Please design the ring by which the launcher holds our satellite until separation. Take the separation face as datum.

- Launcher side: a standard 1194 clamp band grips a lip 1,215 mm across, with a 5.7 mm cylindrical rim at the separation face and a 15 degree flank behind it.
- Satellite side: a flat flange, 1,400 mm across and 8 mm thick with a 1,110 mm bore, has 36 clearance holes for M8 on a 1,152 mm circle. Screws come from the flange's far side. The load arrives in a wall 1,194 mm across.
- Loads: 112 kN of thrust, together with 37 kN sideways acting about 1.5 m above the ring.

The separation face must be flat. We need six a year.

The clamp band fixes the lip, so what remains is the body behind it. I make the ring in one piece from 7075-T6 plate, with no joint to interrupt the lip. It is milled with the separation face down on a vacuum table.

The body is 1,194 mm outside, in line with the wall that brings the load, and 1,126 mm inside. That leaves 34 mm of width, with 13 mm from the screw circle to the bore.

Sideways load pulls the worst screw with 4 x 56 kN m / (36 x 1.152 m) = 5.4 kN. The 25 mm height lets an M8 x 25 screw keep 17 mm of thread beyond the flange, about two diameters. The threads go right through. The flange reaches out past the lip, so the clamp band and its tension bolts must keep within 25 mm of the separation face; check that on the band's drawing before the ring is made.

The lip is 8.5 mm thick at its root. The same moment pulls on it with 50 N/mm, which bends it to about 22 MPa before the band's own preload.

The model, in FreeCAD:

```python
"""Lip ring. It meets the satellite's flange at z = 0; the separation face is at z = 25."""

from math import cos, radians, sin, tan

import FreeCAD as App
import Part
from FreeCAD import Vector


def polar(radius, angle):
    return radius * cos(radians(angle)), radius * sin(radians(angle))


def circle_of(diameter, count, start=0):
    return [polar(diameter / 2, start + 360 * k / count) for k in range(count)]


BARREL_D = 1194
THRUST_CIRCLE, THRUST_COUNT = 1152, 36
LIP_D, LIP_RIM, LIP_SLOPE, LIP_BORE, LIP_HEIGHT = 1215, 5.7, 15, 1126, 25
LIP_BOLTS = circle_of(THRUST_CIRCLE, THRUST_COUNT)


def drill(shape, places, d):
    """Through holes along z."""
    box = shape.BoundBox
    holes = [Part.makeCylinder(d / 2, box.ZLength + 2, Vector(x, y, box.ZMin - 1)) for x, y in places]
    return shape.cut(holes)


def revolved(points):
    corners = [Vector(x, 0, z) for x, z in points]
    profile = Part.Face(Part.makePolygon(corners + corners[:1]))
    return profile.revolve(Vector(0, 0, 0), Vector(0, 0, 1), 360)


r, lip, rim = BARREL_D / 2, LIP_D / 2, LIP_HEIGHT - LIP_RIM
piece = revolved([(LIP_BORE / 2, 0), (r, 0), (r, rim - (lip - r) * tan(radians(LIP_SLOPE))), (lip, rim), (lip, LIP_HEIGHT), (LIP_BORE / 2, LIP_HEIGHT)])
piece = drill(piece, LIP_BOLTS, 8)

result = piece
Part.show(result)
```
